Between a motor and the sweeping roller of a vacuum robot, one intermediate gear must slow the drive from 7,000 to 750 rpm. Heights are from the motor's face.
- Motor pinion: brass, 12 teeth, module 0.6, profile shift +0.4, height 6.2 to 9.7, axis 20.4 mm from this gear's.
- Driven gear: polyamide, 28 teeth, module 0.7, shift -0.4, height 2.3 to 6.3, axis 14.7 mm away.
- It turns on a fixed 2 mm steel pin between faces at 2 and 9.75.
- The housing leaves a radius of 18.
- Roller torque: 0.045 N m continuous, 0.15 when hair jams it.
- Some fine dust; no relubrication.
- 60,000 a year.

The two centre distances fix the tooth counts: 20.4 x 2 / 0.6 - 12 = 56, and 14.7 x 2 / 0.7 - 28 = 14. That gives 4.67 x 2 = 9.33:1, so 750 rpm. I mould both wheels as one piece in acetal. It runs dry on the steel pin, and wears well against a polyamide partner.

The large wheel is 2.7 mm wide and passes 0.6 above the driven gear. Its tip radius of 17.2 clears the housing. The small one fills the rest, for 7.45 mm overall, which leaves 0.3 of end play.

A jam puts 150 / 9.8 = 15 N on the small teeth. Over the 4 mm that mesh, this is about 16 MPa, acceptable for short jams. The shifts are +0.4 on the small wheel, which strengthens its roots, and -0.4 on the large one, to match the partners. The large wheel is cored to a 1.5 mm web so that it shrinks evenly.

The model, in FreeCAD:

```python
"""Roller gear. z = 0 is the large wheel's outer face, 9.6 from the motor's face, and z runs toward the motor: the pinion points to it."""

import FreeCAD as App
import Part
from FreeCAD import Vector
from math import acos, cos, degrees, pi, radians, sin, tan


def polar(r, angle):
    return r * cos(radians(angle)), r * sin(radians(angle))


SIDES = (-1, 1)
WALL = 2
SHIFT = 0.4
BACKLASH = 0.15
PIN_D = 2
ROLLER_GEARS = [(0.6, 12, 56), (0.7, 14, 28)]
ROLLER_LAYERS = [(6.9, 9.6), (2.3, 6.3)]


def outline(points):
    """A closed face through the points; one marked "via" lies on an arc between its neighbours."""
    ring, edges = [*points, points[0]], []
    places = [Vector(p[0], p[1], 0) for p in ring]
    for k, (a, b) in enumerate(zip(ring, ring[1:])):
        if len(b) == 3:
            edges.append(Part.Arc(places[k], places[k + 1], places[k + 2]).toShape())
        elif len(a) == 2:
            edges.append(Part.LineSegment(places[k], places[k + 1]).toShape())
    return Part.Face(Part.Wire(edges))


def bore(d, end, lead):
    """A hole from z = 0 to end, with a lead-in at its mouth."""
    r = d / 2
    profile = [(0, 0), (r + lead, 0), (r, lead), (r, end), (0, end), (0, 0)]
    face = Part.Face(Part.makePolygon([Vector(x, 0, z) for x, z in profile]))
    return face.revolve(Vector(0, 0, 0), Vector(0, 0, 1), 360)


def involute(module, teeth, shift):
    """A 20 degree spur gear with a tooth on +x, thinned by half the backlash."""
    pitch = module * teeth / 2
    base, tip, root = pitch * cos(radians(20)), pitch + module * (1 + shift), pitch - module * (1.25 - shift)
    roll = lambda r: tan(acos(base / r)) - acos(base / r)
    half = lambda r: degrees((pi / 2 + 2 * shift * tan(radians(20)) - BACKLASH / 2) / teeth + roll(pitch) - roll(max(r, base)))
    start = max(root, base)
    flank = [(root, ())] * (root < base - 0.02) + [(start if root < base - 0.02 else root, ()), ((start + tip) / 2, ("via",)), (tip, ())]
    return outline([(*polar(r, 360 * k / teeth + side * half(r)), *mark) for k in range(teeth) for side in SIDES for r, mark in flank[::-side]])


def pinion(stage):
    return involute(stage[0], stage[1], SHIFT)


def gear(stage, toward):
    """The large wheel of a stage, with a gap that faces the given angle."""
    return involute(stage[0], stage[2], -SHIFT).rotated(Vector(0, 0, 0), Vector(0, 0, 1), toward + 180 / stage[2])


def tip_r(stage):
    return stage[0] * (stage[2] / 2 + 1 - SHIFT)


def lighten(wheel, stage, hub, face, depth):
    """Cores a gear between hub and rim, depth down from its face."""
    rim_r, hub_r = tip_r(stage) - 2.25 * stage[0] - 1.6, hub / 2
    narrowing = depth * tan(radians(2))
    top, down = Vector(0, 0, face), Vector(0, 0, -1)
    outer = Part.makeCone(rim_r, rim_r - narrowing, depth, top, down)
    inner = Part.makeCone(hub_r, hub_r + narrowing, depth, top, down)
    return wheel.cut(outer.cut(inner))


def compound_gear(first, second, wide, reach, play=0.15):
    """A large wheel from z = 0 to wide, and the next stage's pinion from there to reach."""
    wheel = gear(first, 180).extrude(Vector(0, 0, wide))
    wheel = lighten(wheel, first, second[0] * (second[1] + 3) + 0.6, wide, wide - 1.5)
    small = pinion(second).translated(Vector(0, 0, wide)).extrude(Vector(0, 0, reach - wide))
    p = wheel.fuse(small).removeSplitter()
    return p.cut(bore(PIN_D + play, reach, lead=0.3))


(z0, z1), _ = ROLLER_LAYERS

result = compound_gear(*ROLLER_GEARS, z1 - z0, z1 - WALL - 0.15)
Part.show(result)
```
